The front of our robot's flower shows a bare peg end, and the petals need something to hold them on from that side. Design the piece that does both.

Datum is the middle of the petals' wall, on the flower's axis. The petals' front face is hollow, with 29.5 mm radius, and lies 0.5 mm ahead of the datum at the axis. The gaps between petals begin at about 10 mm radius, so stay inside that. The peg is Ø3.0 mm, with a flat on one side, and ends 3.0 mm ahead of the datum.

Someone may press on it with a fingertip, about 1 N. It faces the sun on a windowsill, and weight up here makes the robot tippy. Quantity: one.

Weight counts, so this is a hollow dome with a 1 mm wall and not a solid button. It is 12.6 mm across, well inside the 10 mm radius where the gaps begin, and its top lies 4.6 mm ahead of the datum.

A boss in the middle, Ø5.3 mm, has a bore of Ø3.3 for the peg. The bore ends 0.3 mm beyond the peg, so the dome seats on the petals before the peg touches bottom. It is round, since the dome looks the same whichever way it is turned. Rim and boss reach down to the hollow face with 0.05 mm left for glue, so a fingertip's push goes into the petals at both.

It is printed in PA12 powder with the dome down; loose powder is shaken out of the open back afterwards. Lacquer gives the colour.

The model, in CadQuery:

```python
"""Flower centre. A hollow dome that holds the petal ring on the stem's peg."""

from math import sqrt
import cadquery as cq

GLUE = 0.05  # bond line on the face that a piece rests on
FIT = 0.15  # play on each side in printed sockets and slots, which the glue fills
LEAD_IN = 0.3
WALL = 1.0
BOWL_R, PETAL_T = 30.0, 1.0
CENTRE_D, CENTRE_H = 12.6, 4.6
PEG_D = 3.0
PEG_H = 3.0


def bowl_height(r, offset):
    """Height at radius r of the face that lies so far behind the middle of the petals' wall."""
    return BOWL_R - sqrt((BOWL_R + offset) ** 2 - r ** 2)


def dome(radius, height, base):
    """Solid half ellipsoid that stands on the height base."""
    return (
        cq.Workplane("XZ", origin=(0, 0, base))
        .moveTo(radius, 0)
        .ellipseArc(radius, height, 0, 90)
        .lineTo(0, 0)
        .close()
        .revolve(360, (0, 0, 0), (0, 1, 0))
    )


r, boss = CENTRE_D / 2, PEG_D / 2 + FIT + WALL
rim, top = bowl_height(r, -PETAL_T / 2 - GLUE), CENTRE_H

socket = (
    cq.Workplane("XY")
    .workplane(offset=bowl_height(boss, -PETAL_T / 2 - GLUE))
    .circle(boss)
    .extrude(PEG_H)
)
peg_hole = cq.Workplane("XY").circle(PEG_D / 2 + FIT).extrude(PEG_H + LEAD_IN)

centre = (
    dome(r, top - rim, rim)
    .cut(dome(r - WALL, top - rim - WALL, rim))
    .union(socket)
    .cut(peg_hole)
)
centre = (
    centre.faces("<Z")
    .edges(cq.selectors.RadiusNthSelector(0))
    .chamfer(LEAD_IN / 2)
)

result = centre
```
